A walking robot carries its controller on its back, on a moulded base. The cover wanted here protects board and plugs when the robot, 1.3 kg, falls backward. Zero is the middle of the base's floor; x is sideways, y up, sizes in mm.

- The base is 70 x 62 with 4 mm corners. Its two screw points, for 2 mm tapping screws 6 long, are at x ±38, y -14.
- A lip stands on the floor near the lower edge, its outer side at y -29.3.
- A switch panel, 46 wide and 18 high, stands at the upper edge from x -29.5 to 16.5. It stays on the base.
- Plugs, leads and cable ties rise 29 above the floor.
- Leads leave there, 26 above the floor: five side by side (6.4 wide) at x ±26 below, two (3.8 wide) at y 2.6 on each side, and one at x 24 above. Ties inside must not pull through.
- The board warms up in use.
- The cover must lift off with every lead still plugged in. Yearly need: 2,000.

Lifting off over connected leads rules out closed holes. Every way out is a slot that runs from the cover's rim to within 2.5 mm of its top, so the cover drops over leads that are already tied. Where the leads pass, the slots are about 7.3, 5.3 and 3.8 mm wide: enough for the leads, too narrow for the ties. They widen toward the rim, which guides the leads in and lets the mould's core form them without slides.

The cover is an ABS box, 31.5 mm deep with 1.5 mm walls, which leaves 30 inside for the 29 of plugs and leads. Its sides have 1° of draft. Rounded outer edges spread a blow better than sharp ones; how it takes a backward fall is to be tested.

A notch fits round the switch panel with 0.2 mm of play, and the lower wall drops outside the base's lip. These two locate the cover sideways and keep it from sliding up; only the screws keep it from sliding down. Two of them, through 2 mm thick ears, are enough. Five slots in the top, each 24 x 2 mm, let out the board's heat.

The model, in CadQuery:

```python
"""Board cover. x and y are the brief's; z runs away from the base, whose floor lies at z = 4.5."""

import math
import cadquery as cq

CORNER = 1.5
CLEAR = 2.2
WALL, DRAFT = 1.5, 1
BASE_W = 70
BASE_H = 62
BASE_FOOT = 3
BASE_FLOOR = BASE_FOOT + WALL
BOARD_Y = -5
COVER_D, COVER_R, COVER_EAR, EAR_W, EAR_T = 31.5, 4, (38, -14), 7, 2
LEG_SLOT, ARM_SLOT, HEAD_SLOT = (26, 8), (2.6, 6), (24, 4.5)  # in the cover: place along the wall, width
PANEL_Y = 28.5
PANEL_X = (-16.5, 29.5)  # on the notch's sketch plane, whose x runs against the brief's
PANEL_H = 18


def tan(degrees):
    return math.tan(math.radians(degrees))


def rounded(*points, r=CORNER):
    """A polygon with round top corners."""
    return cq.Sketch().polygon([*points, points[0]]).vertices(">Y").fillet(r).reset()


def twin(*points, r=CORNER):
    """The same, symmetric about its y axis."""
    return rounded(*points, *((-x, y) for x, y in reversed(points)), r=r)


COVER_TOP = BASE_FLOOR + COVER_D
EAR_HOLES = [(k * COVER_EAR[0], COVER_EAR[1]) for k in (1, -1)]


def panel_outline(play=0.0):
    left, right, top, lean = PANEL_X[0] - play, PANEL_X[1] + play, PANEL_H + play, PANEL_H * tan(DRAFT)
    return rounded((left, -0.5), (right, -0.5), (right - lean, top), (left + lean, top))


def ears():
    return (
        cq.Workplane("XY", origin=(0, COVER_EAR[1], BASE_FLOOR))
        .slot2D(2 * COVER_EAR[0] + EAR_W, EAR_W)
        .extrude(EAR_T)
    )


def cover_body(inset):
    outline = (
        cq.Sketch()
        .rect(BASE_W - 2 * inset, BASE_H - 2 * inset)
        .vertices()
        .fillet(COVER_R - inset)
        .reset()
    )
    return (
        cq.Workplane("XY", origin=(0, 0, BASE_FLOOR))
        .placeSketch(outline)
        .extrude(COVER_D - inset, taper=DRAFT)
        .faces(">Z")
        .edges()
        .fillet(2.5 - inset)
    )


def cover_slots():
    """A notch round the base's panel, and ways for the leads: legs below, arms at the sides, head above."""
    notch_plane = cq.Plane(origin=(0, PANEL_Y - 1, BASE_FLOOR), xDir=(-1, 0, 0), normal=(0, 1, 0))
    slots = cq.Workplane(notch_plane).placeSketch(panel_outline(0.2)).extrude(5)
    for x, y, width, plane in [
        (HEAD_SLOT[0], BASE_H / 2, HEAD_SLOT[1], "XZ"),
        (LEG_SLOT[0], -BASE_H / 2, LEG_SLOT[1], "XZ"),
        (-LEG_SLOT[0], -BASE_H / 2, LEG_SLOT[1], "XZ"),
        (BASE_W / 2, *ARM_SLOT, "YZ"),
        (-BASE_W / 2, *ARM_SLOT, "YZ"),
    ]:
        slot = twin((width / 2 + 1, BASE_FLOOR), (width / 2 - 0.5, COVER_TOP - 2.5))
        slots = slots.union(
            cq.Workplane(plane, origin=(x, y, 0)).placeSketch(slot).extrude(3, both=True)
        )
    return slots


vents = (
    cq.Workplane("XY", origin=(0, BOARD_Y, COVER_TOP))
    .rarray(1, 5, 1, 5)
    .slot2D(24, 2)
    .extrude(-WALL)
)

cover = (
    cover_body(0)
    .union(ears())
    .cut(cover_body(WALL))
    .cut(cover_slots())
    .cut(vents)
    .copyWorkplane(cq.Workplane("XY", origin=(0, 0, COVER_TOP)))
    .pushPoints(EAR_HOLES)
    .hole(CLEAR)
)

result = cover
```
